Needed: the end piece that joins a robot arm's sliding tube to its elbow housing, 80 a year. Origin: the tube's axis at its end; z toward the elbow.

The tube is octagonal, 72 mm across, with four inner corner keyways 18 wide, from radius 31.8 out to 37.3. On their diagonals, countersunk M4 holes lie at z = -8. With the arm drawn in, a piston stands in the bore up to z = -1, close to the tube's wall; its corners are cut back, outside radius 27.5, down to z = -17. Its middle, 42 mm in x and 38 mm in y, is sunk to z = -19 and holds the ball nut, which reaches z = -10 with its screws.

The elbow housing stands on z = 10. Its foot is 65 x 90 mm, with M4 threads at (±22, ±40.5). Inside it, also on z = 10, stands the motor of a ball screw, at x = -8: pilot 19 mm, four M3 threads on a 26 mm circle, thrust up to 1,200 N. A 10 mm cable tube at x = 15 hangs from this piece into the arm.

The joint must pass 250 N m of twist about the arm. Weight counts here.

A full plug in the tube's end would hit the piston. The free room next to the tube's wall is in the corners, so four prongs, 16 mm long, stand in the keyways. They start at radius 28, just clear of the piston's cut-backs.

The keyways also take the twist. 250 N m at a mean radius of 33 mm is 1.9 kN on each prong, or about 43 MPa on its flat flank. Epoxy fills the 0.25 mm of play, and an M4 screw through each corner grips nearly 7 mm of thread in the prong.

The plate fills the 10 mm between tube and housing. It is 70 x 92 mm, longer in y, because the housing's four screws come from below and their heads must pass outside the tube. The motor's four M3 screws also come from below and share the thrust, 300 N each. It is milled in one piece from 6061-T6, so prongs and motor pilot stay true to each other.

CAD program (CadQuery, mm):

```python
"""Elbow head base. The tube's end, z = 0 in the brief, lies at z = 459 here."""

from math import sqrt
import cadquery as cq

GEARMOTOR = {  # diameter, length, shaft diameter and length, pilot, bolt circle, screw
    "Telescope": (32, 80, 12, 356, 19, 26, 3)}
OUTER_W, OUTER_CORNER, OUTER_WALL, OUTER_Z1 = 72, 15, 3, 459
KEYWAY_W = 18
PRONG_L = 16
PRONG_R = 28
HEAD_Z, HEAD_R, SPINDLE_X = 469, 45, -8
BEDDING = 0.25
LANCE_X = 15
LANCE_D = 10
CLEARANCE = {3: 3.4, 4: 4.5}

OUTER_DIAGONAL = (OUTER_W - OUTER_CORNER) / sqrt(2)
KEYWAY_R = OUTER_DIAGONAL - OUTER_WALL
ELBOW_HEAD_SCREWS = [(x, y) for x in (-22, 22) for y in (-40.5, 40.5)]

*_, pilot, pcd, m = GEARMOTOR["Telescope"]

base = (
    cq.Workplane("XY", origin=(0, 0, OUTER_Z1))
    .rect(70, 2 * (HEAD_R + 1))
    .extrude(HEAD_Z - OUTER_Z1)
    .edges("|Z")
    .fillet(5)
    # Pilot bore and screw holes for the gearmotor
    .faces(">Z")
    .workplane(origin=(SPINDLE_X, 0, HEAD_Z))
    .pushPoints([(0, 0)])
    .hole(pilot)
    .polarArray(pcd / 2, 45, 360, 4)
    .hole(CLEARANCE[m])
    .faces(">Z")
    .workplane(origin=(0, 0, HEAD_Z))
    .pushPoints([(LANCE_X, 0)])
    .hole(LANCE_D + 0.1)
    .pushPoints(ELBOW_HEAD_SCREWS)
    .hole(CLEARANCE[4])
)

# A prong that lies along x, with the hole for its screw
prong_end = KEYWAY_R - BEDDING
prong = (
    cq.Workplane("XY", origin=((PRONG_R + prong_end) / 2, 0, OUTER_Z1 - PRONG_L))
    .rect(prong_end - PRONG_R, KEYWAY_W - 2 * BEDDING)
    .extrude(PRONG_L)
    .edges("|Z")
    .fillet(2.5)
)
base_screw = (
    cq.Workplane("YZ", origin=(OUTER_DIAGONAL - 2, 0, OUTER_Z1 - PRONG_L / 2))
    .circle(4 / 2)
    .extrude(-12)
)
prong = prong.cut(base_screw)

# One prong toward each corner of the outer tube
for angle in range(45, 360, 90):
    base = base.union(prong.rotate((0, 0, 0), (0, 0, 1), angle))

result = base
```
